A dispensing tool hangs on a vertical slide, and for tall work the operator must be able to set it 70 mm higher with a hex key. This plate goes between the two. The slide offers a flat face with four M5 threads at ±48 across and ±17.5 up and down; take their centre as datum. Between them runs a fixed cover, ±39.5 wide, only 1.5 mm behind that face. The tool's own plate lies flat on the front, reaches ±36.5, and has M5 threads at ±26, at 31 and 71 below the datum in the normal setting. The tool weighs up to 20 N, acting 50 mm in front of the slide's face. Hands touch the plate at each changeover. 400 are needed a year.

Two settings 70 mm apart on a pattern of 35 mm come out as four even rows of holes. The upper two rows are the normal setting and the lower two lift the tool. That makes the plate 131 high, and 112 wide for holes at ±48, which stay clear of the tool's plate and within reach of a key.

The back must be flat, because a cover passes 1.5 mm behind it. So the tool's four screws go in from the back with countersunk heads, and the eight M5 holes are counterbored from the front.

A thickness of 8 mm sinks the 5 mm heads flush and leaves 3 mm under them. The load hardly matters: 20 N at 50 mm gives about 1 MPa. It is milled from 6061-T6 plate, tumbled for the hands, and anodised.

The part in build123d (millimetres):

```python
"""Slide plate. Its back lies on z = 0 and its front looks to +z; y is the height above the machine's bench, and the centre of the slide's four threads, in the normal setting, is at x = 0, y = 418.5."""

import math
from collections import namedtuple
from build123d import *

PITCH = {3: 0.5, 4: 0.7, 5: 0.8, 6: 1.0}
CLEARANCE = {3: 3.4, 4: 4.5, 5: 5.5, 6: 6.6}
COUNTERBORE = {3: 6.0, 4: 7.5, 5: 10.0, 6: 11.0}
COUNTERSINK, DRILL_POINT = 2.24, 0.3  # an ISO 10642 head, and the length of a 118 degree point, in diameters
SADDLE_HALF = 56
SADDLE_SCREW_V = 48
Z_SLIDE = 418.5
PLATE_T, SLIDE_TOP, SLIDE_LOW, SLIDE_PITCH = 8, 449, 318, 35
TOOL_SCREWS = [(x, z) for x in (-26, 26) for z in (347.5, 387.5)]
UP = (0, 0, 1)
DOWN = (0, 0, -1)
BOTH = (-1, 1)
STANDING = (Align.CENTER, Align.CENTER, Align.MIN)


def profile(points):
    """A face through (x, y) corners; a third number rounds that corner."""
    if sum(a[0] * b[1] - a[1] * b[0] for a, b in zip(points, [*points[1:], points[0]])) < 0:
        points = points[::-1]
    face = Face(Wire.make_polygon([(p[0], p[1], 0) for p in points]))
    for x, y, radius in (p for p in points if len(p) == 3):
        face = face.fillet_2d(radius, [min(face.vertices(), key=lambda corner: math.dist((corner.X, corner.Y), (x, y)))])
    return face


def symmetric(half):
    return [*half, *((-p[0], *p[1:]) for p in reversed(half))]


def turned(points):
    """A solid of revolution about z through (radius, z) corners."""
    with BuildPart() as part:
        with BuildSketch(Plane.XZ):
            add(profile(points))
        revolve(axis=Axis.Z)
    return part.part


Holes = namedtuple("Holes", "kind d depth along points blind head sink", defaults=(False, 0, 0))


def passing(size, depth, along, points, sink=0):
    return Holes("counterbored" if sink else "drilled", CLEARANCE[size], depth, along, points, False, COUNTERBORE[size] if sink else 0, sink)


def countersunk(size, depth, along, points):
    return Holes("countersunk", CLEARANCE[size], depth, along, points, False, COUNTERSINK * size)


def pilot(row):
    """Diameter and depth of the drill that goes before a tap or reamer."""
    if row.kind == "tapped":
        return round(row.d - PITCH[row.d], 1), row.depth + 2 * PITCH[row.d] * row.blind
    return row.d - 0.2, row.depth + row.sink


def cut_holes(table):
    """Cuts each row of a hole table out of the part that is being built."""
    for row in table.values():
        with Locations(*[Plane(origin=p, z_dir=row.along) for p in row.points]):
            Cylinder(row.d / 2, row.depth, align=STANDING, mode=Mode.SUBTRACT)
            if row.blind:
                d, depth = pilot(row)
                add(turned([(0, 0), (d / 2, 0), (d / 2, depth), (0, depth + DRILL_POINT * d * (row.kind == "reamed"))]), mode=Mode.SUBTRACT)
            if row.kind == "counterbored":
                Cylinder(row.head / 2, row.sink, align=STANDING, mode=Mode.SUBTRACT)
            elif row.head:
                Cone(row.head / 2, row.d / 2 - 0.1, (row.head - row.d) / 2 + 0.1, align=STANDING, mode=Mode.SUBTRACT)


SLIDE_OUTLINE = symmetric([(SADDLE_HALF, SLIDE_TOP, 0.5), (SADDLE_HALF, SLIDE_LOW, 0.5)])
SLIDE_ROWS = [Z_SLIDE + (0.5 - k) * SLIDE_PITCH for k in range(4)]
SLIDE_PLATE_HOLES = {
    "saddle": passing(5, PLATE_T, DOWN, [(s * SADDLE_SCREW_V, z, PLATE_T) for s in BOTH for z in SLIDE_ROWS[:2]], 5),
    "high setting": passing(5, PLATE_T, DOWN, [(s * SADDLE_SCREW_V, z, PLATE_T) for s in BOTH for z in SLIDE_ROWS[2:]], 5),  # these lift the tool for tall work
    "tool plate": countersunk(5, PLATE_T, UP, [(x, z, 0) for x, z in TOOL_SCREWS]),
}
outline = SLIDE_OUTLINE
thickness = PLATE_T
table = SLIDE_PLATE_HOLES

with BuildPart() as part:
    with BuildSketch():
        add(profile(outline))
    extrude(amount=thickness)
    cut_holes(table)

result = part.part
```
